On the main shaft of a padlockable switch, a gear sector and a lock disc turn together. This part keeps them apart and steadies the sheet bracket that guides the padlock hasp.

- Distance from the sector's front face to the disc's rear face: 22.1 mm.
- Shaft: 9.95 mm diameter with two flats 7.95 mm apart along this whole length. The part is slid on from the front and passes no torque.
- Hasp bracket: 1.9 mm steel with a 14.8 mm hole round the shaft, 14.3 to 16.2 mm from the sector. The shaft turns 120° in it without rubbing in normal use, but the bracket may shift no more than 0.7 mm before it finds support.
- Worst load: someone forces the padlocked switch with 18 N m. The bracket then leans on the part with an estimated 0.5 kN.
- Indoor air up to 40 °C, 1,500 a year.

A plain length of tube meets every point here, so I saw it from S355 stock, tumble off the burrs and zinc plate it.

Its 22.1 mm length is the distance between sector and disc. The bore is round, 10.4 mm, and slips over the shaft's flats without broaching, since the sleeve has no torque to pass on.

The outside is 14 mm. In the bracket's 14.8 mm hole that leaves 0.4 mm all round: the sleeve turns free, and with the bore's 0.28 mm of play the bracket finds support within 0.7 mm. The sleeve also gives the bracket a round surface to lean on, where the bare shaft would offer the edges of its flats.

When a padlocked switch is forced, 500 N on the 1.9 mm sheet edge is 500 / (14 x 1.9) = 19 MPa of bearing pressure, which is small for this steel. The 0.5 kN is an estimate, so the forced-padlock case should be tested.

The model, in OpenSCAD:

```openscad
// Sleeve.

$fn = 96;

HEAVY = 6.35;
BOX_TOP = 134;
SPACER_D = 14;
SPACER_BORE = 10.4;
SPACER = 6;
SECTOR_Z = 94;
POINTER_Z = BOX_TOP + 0.8;
DISC_Z = POINTER_Z - SPACER - HEAVY;
SLEEVE = DISC_Z - SECTOR_Z - HEAVY;

module ring(outside, inside, height) {
    linear_extrude(height)
        difference() {
            circle(d = outside);
            circle(d = inside);
        }
}

ring(SPACER_D, SPACER_BORE, SLEEVE);
```
